A 100 g drone stands on four flat plastic feet and needs something under them that doesn't slip or scratch a table.
- Side and rear feet: flats at least 3.7 mm wide and 8 mm long.
- Front foot: 6.3 mm wide, narrowing to 6.7 mm long at its outer edge.
- One shape must suit all four feet.
- Load: the drone's weight, and at worst a 50 N push on its top, 7 mm ahead of the front pad's middle, so that the front foot can take it all.
- Fitted last, by hand; 60,000 a year.

The smallest flats set the outline: 3 mm wide for the side and rear feet, and 6.5 mm long for the front one. That leaves about 0.3 mm at each long edge for placing by hand.

I die-cut it from 1 mm self-adhesive EPDM sheet, which grips a table and needs no glue step. The 50 N push on the front foot alone gives 50 / 19 mm² = 2.6 MPa. That squeezes the solid rubber by roughly a quarter, and more at the pad's front edge as the drone tips, but it springs back unharmed. Corners are rounded to 0.8 mm, so they don't peel when the drone slides on landing.

CAD program (FreeCAD, mm):

```python
"""Foot pad."""

import FreeCAD as App
import Part
from FreeCAD import Vector

PAD_T, PAD_R = 1, 0.8
FOOT_PAD = (6.5, 3)

length, width = FOOT_PAD
pad = Part.makeBox(length, width, PAD_T, Vector(-length / 2, -width / 2, 0))
corners = [
    e for e in pad.Edges
    if abs(e.CenterOfMass.z - PAD_T / 2) < 1e-6
]
pad = pad.makeFillet(PAD_R, corners)

result = pad
Part.show(result)
```
